Under a cable junction's rubber block, this part closes the earthed skin and also springs the block up against a steel roof, so that connectors can be pulled off with 900 N without it rattling. Heights count from the bus's middle: the upper shell, 495.3 x 88.9 mm outside with 12.7 mm corners and a 2.5 mm wall, ends at 0 and is rebated on its inner half 4 mm further up; the live core's underside is at -9.5 mm and needs at least 11 mm of insulation, which is injected from below through this part; a flat steel plate lies at -25 mm. The vault floods and reaches -40 °C, moulded heights vary by nearly 1 mm, and 2,000 are needed a year.

Skin and spring can be one moulding in conductive EPDM. The tray has a 2.5 mm wall and its floor at -24 mm, which leaves 12 mm of insulation under the live core and 1 mm of air above the plate, so a hard push lands on the floor.

Ten ribs, 40 x 4.5 mm with rounded tips, reach to -27 mm and are squeezed 2 mm by the plate. On the flat floor they would be only 3 mm high and crushed by two thirds. I put them on a 10 mm bevel along the edges, where they have about 8 mm of free height, and 2 mm is a quarter. A block nearly 1 mm low still leaves about 1 mm of squeeze.

A 1.25 mm lip rises 4 mm into the upper shell's rebate. Insulation enters by an 8 mm port in the middle of the floor, rounded 2 mm inside where it faces the core.

The model, in build123d:

```python
"""Jacket base. Conductive tray; the shield plate squeezes its ribs by a quarter of their free height."""

from math import sqrt
from build123d import *

PITCH = 101.6
BUSHINGS = [(i * PITCH, 0) for i in (-2, 1, 2)]
WELLS = [(i * PITCH, 0) for i in (-1, 0)]
CHANNEL_Z = 54
SHEET = 2.5
BODY_L, BODY_W, BODY_H, BODY_CORNER_R, BODY_EDGE_R = 495.3, 88.9, 48, 12.7, 3.5
JACKET, LAP, DRAFT, THROAT_R = 2.5, 4, 0.5, 3
CORE_TAPER = 0.5  # a side, on short cores
ROOF_Z = CHANNEL_Z - SHEET
BUS_Z = ROOF_Z - BODY_H / 2
FILL_D, FILL_R = 8, 2  # port in the floor, through which the insulation is injected; the shield plate covers it
BEVEL = 10
RIB_L, RIB_W, RIB_H, RIB_R, RIB_ROWS, RIB_DRAFT, RIB_SQUEEZE = 40, 4.5, 12, 2, 79, 5, 2
COLLAR_D, COLLAR_Z = 76, 66
WELL_FOOT_D, WELL_TOP_D, WELL_STEP_Z, WELL_STEP_H = 70.5, 69, 117, 3
GROOVE_D, GROOVE_Z = 65.5, 127
SECTION = Plane.XZ.shift_origin((0, 0, -BUS_Z))
ON_FLOOR = (Align.CENTER, Align.CENTER, Align.MIN)


def inner_edges(part):
    """Where holes or bosses meet the part's level faces."""
    return [edge for face in part.faces().filter_by(Plane.XY) for wire in face.inner_wires() for edge in wire.edges()]


def half_block(inset):
    """The moulded block on one side of the jacket's seam."""
    with BuildPart() as block:
        with BuildSketch():
            RectangleRounded(BODY_L - 2 * inset, BODY_W - 2 * inset, BODY_CORNER_R - inset)
        extrude(amount=BODY_H / 2 - inset, taper=DRAFT)
    return block.part


def upper_block(inset=0):
    with BuildPart() as block:
        add(half_block(inset))
        fillet(block.edges().group_by(Axis.Z)[-1], BODY_EDGE_R - inset)
    return block.part


def lower_block(inset=0):
    with BuildPart() as block:
        add(half_block(inset), rotation=(180, 0, 0))
        chamfer(block.edges().group_by(Axis.Z)[0], BEVEL - inset * (2 - sqrt(2)))
    return block.part


def seam_lap():
    """The inner half of the jacket's wall, where the base reaches up into the top."""
    with BuildPart() as lap:
        add(half_block(JACKET / 2))
        split(bisect_by=Plane.XY.offset(LAP), keep=Keep.BOTTOM)
    return lap.part


def turned(*points):
    """A solid of revolution about a way's axis, from its outside, bottom to top."""
    with BuildPart() as solid:
        with BuildSketch(SECTION):
            Polygon((0, points[0][1]), *points, (0, points[-1][1]), align=None)
        revolve()
    return solid.part


def jacket_room():
    """The inside of the closed jacket and its fill port, rounded where an edge faces the conductor."""
    throat = (COLLAR_D / 2 - JACKET, ROOF_Z - JACKET)
    bushing = turned(throat, (COLLAR_D / 2 - JACKET - CORE_TAPER, COLLAR_Z))
    well = turned(throat, (WELL_FOOT_D / 2 - JACKET, COLLAR_Z - JACKET), (WELL_TOP_D / 2 - JACKET, WELL_STEP_Z - JACKET),
                  (GROOVE_D / 2 - JACKET, WELL_STEP_Z + WELL_STEP_H), (GROOVE_D / 2 - JACKET - CORE_TAPER, GROOVE_Z))
    with BuildPart() as room:
        add(upper_block(JACKET))
        add(lower_block(JACKET))
        with Locations(*BUSHINGS):
            add(bushing)
        with Locations(*WELLS):
            add(well)
        fillet(inner_edges(room), THROAT_R)
        with Locations((0, 0, -BODY_H / 2)):
            Cylinder(FILL_D / 2, JACKET, align=ON_FLOOR)
        fillet(ShapeList(inner_edges(room)).sort_by(Axis.Z)[0], FILL_R)
    return room.part


with BuildPart() as tray:
    add(lower_block())
    with BuildSketch(Plane.XY.offset(SHEET - RIB_SQUEEZE - BUS_Z)):
        with GridLocations(PITCH, RIB_ROWS, len(BUSHINGS + WELLS), 2):
            SlotOverall(RIB_L, RIB_W)
    extrude(amount=RIB_H, taper=-RIB_DRAFT)
    fillet(tray.edges().group_by(Axis.Z)[0], RIB_R)
    add(seam_lap())
    add(jacket_room(), mode=Mode.SUBTRACT)

result = tray.part
```
